- Drives the hollow shaft of a robot's sensor head. The servo turns 180 degrees and the head must turn 270.
- Belt: HTD 5M, 180 mm long, 9 mm wide, 1.5 mm thick behind its teeth. The servo's pulley has 24 teeth and a flange under the belt only.
- Datum: the shaft's axis, and the top face of the ball bearing below. The belt runs from 1.8 to 10.8 mm above it.
- Bearing: inner ring 14.9 mm outside, outer ring from 15.1 mm. Only the inner ring turns.
- Shaft: 12.01 mm, with a 14 mm shoulder that can be placed to suit above this part. A flat may be cut on it.
- Torque: 0.25 N·m at stall.
- One needed a year.

270 ÷ 180 = 1.5, so 24 teeth on the servo call for 16 here. The body is turned from aluminium bar, and the 16 grooves are milled in it, 3.3 mm wide and 2.2 mm deep. Nearly 4 mm of wall stays between groove and bore.

A nose of 14.5 mm diameter and 1 mm length stands on the bearing. It touches the inner ring alone and keeps the teeth off the still outer ring.

The toothed part is 24.3 mm across and 10.5 mm long, for a 9 mm belt. The hub above it is 28 mm across, a little more than the belt's back at 27.3 mm. It keeps the belt from climbing, while the other pulley's flange holds it from below.

The 7 mm hub also has room for an M3 set screw, 15 mm above the bearing, which bears on a flat of the shaft. The bore is 12.04 mm, a close sliding fit.

The model, in CadQuery:

```python
"""Turret pulley."""

import math
import cadquery as cq

BELT_PITCH = 5
BELT_LINE = 0.57
TURRET_TEETH = 16
GROOVE_W = 3.3
GROOVE_DEPTH = 2.2
TOOTH_FACE = 10.5
PULLEY_HUB_D, PULLEY_HUB_L, PULLEY_NOSE_D, PULLEY_NOSE_L = 28, 7, 14.5, 1
BEARING_BORE = 12
PULLEY_L = PULLEY_NOSE_L + TOOTH_FACE + PULLEY_HUB_L
EDGE_BREAK = 0.3


def half_section(points):
    """A turned outline (radius, height), to be revolved about z."""
    return cq.Workplane("XZ").polyline(points).close()


def pulley_radius(teeth):
    return teeth * BELT_PITCH / (2 * math.pi) - BELT_LINE


def groove_sections(teeth, z):
    return (
        cq.Workplane("XY", origin=(0, 0, z))
        .polarArray(pulley_radius(teeth) - GROOVE_DEPTH + GROOVE_W / 2 + 0.5, 0, 360, teeth)
        .slot2D(1 + GROOVE_W, GROOVE_W)
    )


def radial(angle, z, r=0):
    """A place at this angle and height, r from the axis, whose z points outward."""
    x, y = math.cos(math.radians(angle)), math.sin(math.radians(angle))
    return cq.Workplane(cq.Plane(origin=(r * x, r * y, z), xDir=(0, 0, -1), normal=(x, y, 0)))


HUB_BORE = BEARING_BORE + 0.04

bore, r, hub, c = HUB_BORE / 2, pulley_radius(TURRET_TEETH), PULLEY_NOSE_L + TOOTH_FACE, EDGE_BREAK
pulley = (
    half_section([(bore, 0), (PULLEY_NOSE_D / 2, 0), (PULLEY_NOSE_D / 2, PULLEY_NOSE_L), (r, PULLEY_NOSE_L), (r, hub), (PULLEY_HUB_D / 2, hub),
                  (PULLEY_HUB_D / 2, PULLEY_L - c), (PULLEY_HUB_D / 2 - c, PULLEY_L), (bore + c, PULLEY_L), (bore, PULLEY_L - c)])
    .revolve(360, (0, 0), (0, 1))
    .cut(groove_sections(TURRET_TEETH, PULLEY_NOSE_L).extrude(TOOTH_FACE))
    .cut(radial(0, PULLEY_L - PULLEY_HUB_L / 2).circle(3 / 2).extrude(PULLEY_HUB_D))
)

result = pulley
```
